Electrical noise from nearby drives must be kept off the sensitive circuits of a small sensor, which occupy about the first 11 mm of a board behind the coil's core. With the core's rear face as datum, the board runs along the axis, its top 1.7 mm below centre and its corners 5.32 mm from the axis, inside an insulating sleeve of 11.6 mm bore and 15 mm length. A ground pad lies on the board's top between y = 3.2 and 4.7 mm, with the part from 12 to 14.4 mm behind the datum reachable by a soldering iron before the sleeve goes on; the coil's field alternates at 613 kHz and must not be loaded by a closed loop, resin fills all gaps later, and 200,000 are needed a year.

Copper foil 0.1 mm thick is a little more than the 0.08 mm that a 613 kHz field enters copper, and it solders easily. A press blanks it, folds the tab and curls the tube.

The tube is 11.3 mm across and 12 mm long. That leaves 0.15 mm to the sleeve and about 0.2 mm to the board's corners. It covers 345°, and the open seam of about 1.5 mm keeps it from becoming a shorted turn round the field.

The ground tab grows from one edge of the seam and bends in to lie flat on the board's top, so no separate wire is needed. It is 4.8 mm wide along the axis. Half of that is joined to the tube and half stands out behind it, where the iron can reach.

The model, in CadQuery:

```python
"""Noise shield."""

from math import cos, radians, sin, tan
import cadquery as cq

BOARD_TOP = -1.7
SHIELD_D, SHIELD_L, SHIELD_WRAP, FOIL = 11.3, 12, 345, 0.1
TAB_Y, TAB_W, TAB_BEND, TAB_LEAN = 3.2, 2.4, 0.2, 12
KNEE_Y = (SHIELD_D / 2 + BOARD_TOP * sin(radians(TAB_LEAN))) / cos(radians(TAB_LEAN))


def on_seam(r):
    return r * cos(radians(TAB_LEAN)), -r * sin(radians(TAB_LEAN))


seam = cq.Workplane("XY").transformed(rotate=(-TAB_LEAN, 0, 0))
shield = (
    seam.moveTo(0, SHIELD_D / 2 - FOIL)
    .rect(SHIELD_L, FOIL, centered=False)
    .revolve(SHIELD_WRAP, (0, 0), (1, 0))  # the open seam keeps it from being a shorted turn
)

# the ground tab stands out behind the tube, where the iron reaches it
inset = FOIL * tan(radians(45 - TAB_LEAN / 2))
outer_knee = (KNEE_Y, BOARD_TOP)
inner_knee = (KNEE_Y - inset, BOARD_TOP + FOIL)
tab = (
    cq.Workplane("YZ", origin=(SHIELD_L, 0, 0))
    .polyline([
        (TAB_Y, BOARD_TOP),
        outer_knee,
        on_seam(SHIELD_D / 2),
        on_seam(SHIELD_D / 2 - FOIL),
        inner_knee,
        (TAB_Y, BOARD_TOP + FOIL),
    ])
    .close()
    .extrude(TAB_W, both=True)
    .edges(cq.selectors.NearestToPointSelector((SHIELD_L, *outer_knee)))
    .fillet(TAB_BEND + FOIL)
    .edges(cq.selectors.NearestToPointSelector((SHIELD_L, *inner_knee)))
    .fillet(TAB_BEND)
)

result = shield.union(tab)
```
